A rubber track belt on a firefighting robot is driven by its inner lugs. This part turns the belt; two smooth drums beside it carry the belt's inner face.

Requirements:
- Belt: lugs at 60 mm pitch on a cord line 4 mm above the inner face. Each lug is 18 mm high, 18 mm wide across the belt, 14 mm long at its tip and about 27 mm at its base.
- The drums have a radius of 72.4 mm, which suits eight lugs a turn.
- Shaft: a 30 mm stub, 19.5 mm long from its shoulder, with two opposite 8 × 7 keys that bear over 14 mm. An end washer must clamp this part.
- Four M6 screws on an 80 mm circle pass through it and join both drums.
- Torque: 88 N m rated, 200 N m peak, both ways.
- Grit, water and wet storage.
- 200 a year.

Grit and reversing torque call for steel, and at 200 a year a hobbed or forged wheel isn't worth its tooling. I laser cut the star from 22 mm C45 plate, then face both sides to 20 mm, machine the bore and holes, broach the keyways and zinc plate it.

The thickness covers the 18 mm lugs and stands 0.5 mm proud of the shaft stub, so the end washer clamps it. Plate rolled to 20 mm can be 0.6 mm thin, and the washer would then land on the stub; that is why the faces are machined, to within 0.1 mm.

Eight gaps match the drums' radius. Each is about 18 mm wide where the 14 mm lug tip sits, and opens outward so that the lug can roll in. The floor lies at a radius of 52.9 mm, 1.5 mm below the lug's tip, so the drums carry the belt and the gaps only push. Tooth tips are rounded by 5 mm to spare the rubber.

At 200 N m the keys carry 13.3 kN. Over both, 14 mm long and 3 mm deep, that is 158 MPa; one alone would see 317, close to what C45 bears.

CAD program (build123d, mm):

```python
"""Sprocket."""

from functools import cache
from math import cos, pi, radians, sin
from build123d import *

FREE = {3: 3.4, 4: 4.5, 5: 5.5, 6: 6.6, 8: 9, 10: 11, 12: 13.5}  # ISO 273 clearance holes


def polar(radius, angle, centre=(0, 0)):
    return centre[0] + radius * cos(radians(angle)), centre[1] + radius * sin(radians(angle))


def ring_of(radius, count, start=0):
    return [polar(radius, start + 360 * k / count) for k in range(count)]


BELT_CORD = 4
BELT_PITCH = 60
GUIDE_H = 18
SPROCKET_TEETH = 8
SPROCKET_T = 20
DRUM_R = round(SPROCKET_TEETH * BELT_PITCH / 2 / pi - BELT_CORD, 1)
DRUM_SCREWS = ring_of(40, 4, 45)


def outline(points):
    """A closed sketch through points (u, v) or (u, v, corner): a positive corner is a radius, a negative one a chamfer."""
    with BuildSketch() as sketch:
        with BuildLine():
            Polyline([point[:2] for point in points], close=True)
        make_face()
        for u, v, *corner in points:
            if corner:
                vertex = sketch.vertices().sort_by_distance((u, v, 0))[0]
                fillet(vertex, corner[0]) if corner[0] > 0 else chamfer(vertex, -corner[0])
    return sketch.sketch


SHAFT_SEAT_D = 30


@cache
def make_sprocket():
    tip, root = DRUM_R, DRUM_R - GUIDE_H - 1.5
    with BuildPart() as sprocket:
        with BuildSketch() as star:
            Circle(tip)
            with PolarLocations(0, SPROCKET_TEETH):
                add(outline([(root, -8.5, 4), (tip + 2, -18), (tip + 2, 18), (root, 8.5, 4)]), mode=Mode.SUBTRACT)
            fillet([corner for corner in star.vertices() if Vector(corner).length > tip - 0.1], 5)
        extrude(amount=SPROCKET_T)
        Hole(SHAFT_SEAT_D / 2)
        Box(SHAFT_SEAT_D + 2 * 3.3, 8.04, 2 * SPROCKET_T, mode=Mode.SUBTRACT)  # two DIN 6885 keyways
        with Locations(DRUM_SCREWS):
            Hole(FREE[6] / 2)
    return sprocket.part


result = make_sprocket()
```
